Please design the rubber pad that holds a small bench vise to glass, laminate or a 100 mm tile. Take the table as datum.

A steel insert is moulded in. Its disc is 30 mm across and 2 thick, with its underside at 3.5 mm and eight 2.8 mm holes on a 10.5 mm radius. A rivet head, 7.5 mm across, stands 1.3 mm below the disc, and an 8 mm stem rises from its middle. A spring 17 mm across sits directly on the disc's top.

The vise's rim, between radii 33.3 and 35.5 mm, presses on the pad at a height of 3 mm. The stem then lifts the middle by up to 3.2 mm with 210 N. At 35 kPa the pad must still resist a 75 N pull. Light oil drips on it. Quantity: 50,000 a year.

Oil decides the rubber: nitrile, compression-moulded over the primed insert so that it bonds as it cures. The bond under the disc, about 610 mm², carries 210 N at roughly 0.3 MPa.

The pad is 76 mm across, which leaves 12 mm all round on the tile. Only the ring outside 31 mm radius lies flat on the table, and the vise's rim presses right on it. Inside, the underside is dished by 1 mm. The sealed circle gives π × 31² × 0.035 = 106 N.

Between ring and hub the rubber is about 3 mm thick, so that it can flex as the middle rises. The hub is 34 mm across and rises 3 mm above the disc. It leaves an opening of 8.8 mm radius for the spring. Outside, a lip 5.2 mm high stands 0.2 mm clear of the rim and keeps the pad centred.

The part in CadQuery (millimetres):

```python
"""Suction pad."""

import cadquery as cq

PAD_R, PAD_T = 38, 3
LIP_R, LIP_H, LIP_GAP = 37.4, 5.2, 0.2
SEAL_R, DISH = 31, 1  # shallow dish inside the sealing ring
HUB_R, HUB_H = 17, 8.5  # the hub is vulcanised to the primed disc
DISC_D, DISC_T, DISC_Z = 30, 2, 3.5
KEY_D, KEY_R, KEYS = 2.8, 10.5, 8  # holes that also key the rubber to the disc
RIVET_D, RIVET_H = 7.5, 1.3
SPRING_D = 17
SEAT_R = SPRING_D / 2 + 0.3
RIM_R = 35.5
STEM_Z = DISC_Z + DISC_T


def outline(*corners):
    """A polygon through (u, v) or, where the corner is rounded, (u, v, radius)."""
    points = [c[:2] for c in corners]
    shape = cq.Sketch().polygon(points + points[:1])
    for u, v, *radius in corners:
        if radius:
            shape = shape.vertices(cq.selectors.NearestToPointSelector((u, v, 0))).fillet(radius[0]).reset()
    return shape


def spun(*corners):
    """An outline of (r, z) corners, revolved about Z."""
    return cq.Workplane("XZ").placeSketch(outline(*corners)).revolve(360, (0, 0, 0), (0, 1, 0))


def make_pull_disc():
    return (
        cq.Workplane("XY")
        .circle(DISC_D / 2)
        .polarArray(KEY_R, 0, 360, KEYS)
        .circle(KEY_D / 2)
        .extrude(DISC_T)
    )


def make_rivet_head():
    return cq.Workplane("XY").circle(RIVET_D / 2).extrude(RIVET_H).edges("<Z").fillet(0.8)


def pad_outside():
    lip = RIM_R + LIP_GAP
    return spun(
        (0, DISH), (HUB_R, DISH), (SEAL_R, 0), (PAD_R, 0), (LIP_R, LIP_H, 0.6), (lip, LIP_H, 0.6), (lip, PAD_T), (SEAL_R, PAD_T),
        (HUB_R + 2, PAD_T + DISH, 2), (HUB_R, HUB_H, 1), (SEAT_R + 0.2, HUB_H, 0.5), (SEAT_R, STEM_Z), (0, STEM_Z),
    )


pad = (
    pad_outside()
    .cut(make_pull_disc().translate((0, 0, DISC_Z)))  # room for the insert
    .cut(make_rivet_head().translate((0, 0, DISC_Z - RIVET_H)))
)

result = pad
```
